The last piece of a robot arm: it joins the final rotary joint to the hand and houses a small circuit board.

- Datum: the seam at the joint, with height measured toward the hand.
- Joint: a 50 mm ring with six radial M2.5 threads at 6.5 mm height, 60° apart. Its end stands 12.5 mm high. The arm's skin is 60 mm across.
- Hand: its mounting face lies at 32 mm. It brings a 25 mm pilot, 2 mm high with a 16 mm bore that clears the lead's grommet, and six M4 screws on a 49 mm circle. On the same circle, midway between two screws, it has a 4.1 mm hole for a 4 mm dowel that is pressed into this part.
- Board: 39 mm across, two M2 screws 33 mm apart, plugs facing the joint.
- Two push buttons, M8 × 0.75, 9 mm deep, in reach of a guiding hand.
- One 2 mm lead passes to the hand.
- Load: 10 N m lasting, 25 N m peak.
- 100 a year.

Nearly every surface is round about one axis, so I turn it from 6061 and drill it in a jig.

The joint end is bored to 50.01 mm, a close fit that six countersunk radial screws draw tight. At 25 N m each would take 25 / 0.025 / 6 = 167 N in shear if friction failed. A groove 6.5 mm wide and 0.5 mm deep runs over the heads for a cover band.

Above the joint a 41 mm pocket holds the board against a shoulder at 24 mm. Its wall is 9.5 mm thick, enough for the M4 threads, 8.5 mm long, and for the two buttons at 20 mm height. The buttons sit at 120° and 240°, midway between M4 holes.

The hand face has a 25 mm recess, 2.5 mm deep, so the pilot never bottoms. In its floor an 8 mm hole through a 3 mm wall takes a standard grommet for the lead. The dowel hole is reamed to 3.98 mm.

The part in build123d (millimetres):

```python
"""Tool flange."""

import math
from collections import namedtuple
from functools import cache
from build123d import *

WRIST = 144
SEAM = {1: 140, 2: 12, 3: 153, 4: 10, 5: 122, 6: 8, 7: 112}  # along each axis, from the base face or the joint's centre
SEAM_GAP, BAND_W, BAND_T, BAND_AT = 0.3, 6.5, 0.5, 6.5  # each shell stops short of the seam; a band hides each ring of screws
RING_SINK, RING_PLAY = 5.6, 0.1  # the ring screws' heads fit under a band; their holes are close, as they also bear in shear
LEAD_IN = 0.4
PRESS = 0.005
SEAT_PLAY = 0.005
PITCH = {2: 0.4, 2.5: 0.45, 3: 0.5, 4: 0.7, 5: 0.8, 6: 1, 8: 1.25, 10: 1.5}
TOOL_H = WRIST - SEAM[7]
TOOL_BOLT_R, TOOL_PILOT_R, TOOL_PILOT_L = 24.5, 12.5, 2.5
GROMMET_R = 4
GROMMET_T = 3
BUTTON_Z, BUTTON_ANGLES = 20, (120, 240)
WRIST_BOARD_D, WRIST_BOARD_Z, WRIST_BOARD_BOLT_R = 39, 24, 16.5
BEARING_W = 4
BRAKE_T = 1.5
SPACER_L = 1.5
BOARD_T = 1.6
COVER_H = 5
REAR_WALL = 5
FLANGE_T = 2.5
BOLTS = 6


class Module:
    """Sizes of one joint module. Its axis is Z, the output faces +Z and the shells' seam is at z = 0."""

    def __init__(self, d, shell_d, gear, ratio, rated, peak, speed, ring_l, stator_d, gap_d, stack, shaft_d, shell_m, front_m, rear_m, board_d, seal_d, grams):
        self.d, self.r, self.shell_r, self.seat_r = d, d / 2, shell_d / 2, d / 2 + SEAT_PLAY
        self.gear, self.ratio, self.rated, self.peak, self.speed, self.grams = gear, ratio, rated, peak, speed, grams
        self.shell_m, self.front_m, self.rear_m = shell_m, front_m, rear_m
        self.flex_r = round(gear * 1.27, 1)  # a strain wave gear's size is its pitch diameter in tenths of an inch
        self.hat_r, self.race_r = self.flex_r + 1, self.flex_r + 3.4
        self.front_bolt_r, self.rear_bolt_r = self.r - front_m - 0.2, self.r - rear_m - 0.2
        self.keep_bolt_r, self.cap_bolt_r = self.r - 3.2, self.r - 5.5
        self.seal_d, self.seal_r = seal_d, seal_d / 2 + 0.5
        self.stator_r, self.gap_r, self.stack, self.housing_r = stator_d / 2, gap_d / 2, stack, stator_d / 2 + 1.5
        self.shaft_d, self.shaft_r, self.cam_seat_r = shaft_d, shaft_d / 2, shaft_d / 2 - 0.5
        self.bearing, self.bearing_r, self.inner_bearing, self.tube_r, self.inner_bearing_r, self.way_d, self.pin_r = {
            17: ("6703", 11.5, "6700", 5, 7.5, 3.6, 15.3), 20: ("6704", 13.5, "6701", 6, 9, 4.5, 18.5)}[shaft_d]
        self.journal_r, self.bearing_seat_r = self.shaft_r + PRESS, self.bearing_r - PRESS
        self.way_r = self.way_d / 2 + 0.45  # the two cable bores lie this far from the axis
        self.board_d, self.board_r, self.lug_r, self.lead_r = board_d, board_d / 2, board_d / 2 - 2.7, board_d / 2 - 3
        self.room_r = self.lug_r - 2.4
        # heights along the axis, from the output face back to the cover
        self.face_z = ring_l + FLANGE_T
        self.ring_z = ring_l
        self.cam_z = ring_l - 1.5
        self.shaft_top = self.cam_z - BEARING_W
        self.hub_z = self.shaft_top - 8.5
        self.hat_z = -ring_l
        self.flange_z = self.hat_z - 2
        self.floor_z = self.flange_z - 1
        self.seal_z = self.floor_z + BEARING_W + 0.2
        self.stack_z = self.floor_z - 3
        self.brake_z = self.stack_z - stack - 3
        self.key_z = self.brake_z - BRAKE_T
        self.rear_z = self.key_z - SPACER_L
        self.wall_z = self.rear_z - REAR_WALL
        self.shaft_end = self.rear_z - 7
        self.magnet_z = self.shaft_end - 2
        self.board_z = self.magnet_z - 2
        self.cover_z = self.board_z - BOARD_T
        self.back_z = self.cover_z - COVER_H


SMALL = Module(d=50, shell_d=60, gear=14, ratio=80, rated=10, peak=25, speed=225, ring_l=10, stator_d=38, gap_d=24, stack=10, shaft_d=17,
               shell_m=2.5, front_m=2.5, rear_m=2, board_d=41, seal_d=39, grams=dict(ring=68, bearing=65, flex=19, cam=33, stator=62, rotor=20))
UP = (0, 0, 1)
DOWN = (0, 0, -1)
Holes = namedtuple("Holes", "spots d depth blind thread pitch sink reamed", defaults=(False, 0, 0, 0, False))


def polar(r, angle, z=0.0):
    return Vector(r * math.cos(math.radians(angle)), r * math.sin(math.radians(angle)), z)


def circle_of(r, z, way, count, first=0):
    return [(polar(r, first + k * 360 / count, z), Vector(way)) for k in range(count)]


def radial(r, z, angles=range(0, 360, 360 // BOLTS)):
    return [(polar(r, angle, z), polar(-1, angle)) for angle in angles]


def tapped(spots, m, length, blind=True, pitch=0):
    pitch = pitch or PITCH[m]
    return Holes(spots, m, length + 2 * pitch * blind, blind, length, pitch)


def chamfered(points):
    """The corners of a profile; a third number chamfers that corner."""
    out = []
    for before, here, after in zip(points[-1:] + points[:-1], points, points[1:] + points[:1]):
        size = here[2] if len(here) > 2 else 0
        out += [tuple(round(here[i] + (near[i] - here[i]) * size / math.dist(near[:2], here[:2]), 4) for i in (0, 1)) for near in (before, after)[:1 + bool(size)]]
    return out


def half_section(points, plane=Plane.XZ):
    with BuildSketch(plane) as sketch:
        with BuildLine():
            Polyline(*chamfered(list(points)), close=True)
        make_face()
    return sketch.sketch


def turned(points):
    with BuildPart() as part:
        revolve(half_section(points), Axis.Z)
    return part.part


def ring_profile(r0, r1, z0, z1, edge=0):
    return [(r0, z0, edge), (r1, z0, edge), (r1, z1, edge), (r0, z1, edge)]


@cache
def hole_shape(d, depth, blind, thread, pitch, sink):
    core = (d - pitch) / 2
    mouth = [(0, -0.5), (sink / 2, -0.5), (sink / 2, 0), (d / 2, (sink - d) / 2)] if sink else [(0, -0.5), (d / 2, -0.5)]
    if not blind:
        return turned(mouth + [(d / 2, depth + 0.3), (0, depth + 0.3)])
    return turned(mouth + [(d / 2, thread), (core, thread)] * bool(thread) + [(core, depth), (0, depth + 0.6 * core)])


def drill(*patterns):
    """Cuts the hole patterns into the part that is being built."""
    for holes in patterns:
        tool = hole_shape(*holes[1:7])
        with Locations(*[Plane(Vector(at), z_dir=Vector(way)) for at, way in holes.spots]):
            add(tool, mode=Mode.SUBTRACT)


def band_groove(m):
    return turned(ring_profile(m.shell_r - BAND_T, m.shell_r + 2, BAND_AT - BAND_W / 2, BAND_AT + BAND_W / 2))


def mouth_holes(m):
    return Holes(radial(m.shell_r - BAND_T, BAND_AT), m.shell_m + RING_PLAY, m.shell_r - BAND_T - m.r, sink=RING_SINK)


def tool_flange_profile():
    m, floor = SMALL, TOOL_H - TOOL_PILOT_L
    return [(m.seat_r, SEAM_GAP, LEAD_IN), (m.shell_r, SEAM_GAP, 0.3), (m.shell_r, TOOL_H, 1), (TOOL_PILOT_R, TOOL_H, LEAD_IN), (TOOL_PILOT_R, floor),
            (GROMMET_R, floor), (GROMMET_R, floor - GROMMET_T), (14, floor - GROMMET_T), (14, WRIST_BOARD_Z),
            (WRIST_BOARD_D / 2 + 1, WRIST_BOARD_Z), (WRIST_BOARD_D / 2 + 1, m.face_z + 1), (m.seat_r, m.face_z + 1)]


def tool_flange_holes():
    return [mouth_holes(SMALL), tapped(circle_of(TOOL_BOLT_R, TOOL_H, DOWN, 6, 30), 4, 8.5),
            tapped(radial(SMALL.shell_r, BUTTON_Z, BUTTON_ANGLES), 8, 10, blind=False, pitch=0.75),
            tapped(circle_of(WRIST_BOARD_BOLT_R, WRIST_BOARD_Z, UP, 2), 2, 4.2),
            Holes([((TOOL_BOLT_R, 0, TOOL_H), DOWN)], 3.98, 8, blind=True, reamed=True)]


with BuildPart() as part:
    revolve(half_section(tool_flange_profile()), Axis.Z)
    add(band_groove(SMALL), mode=Mode.SUBTRACT)
    drill(*tool_flange_holes())

result = part.part
```
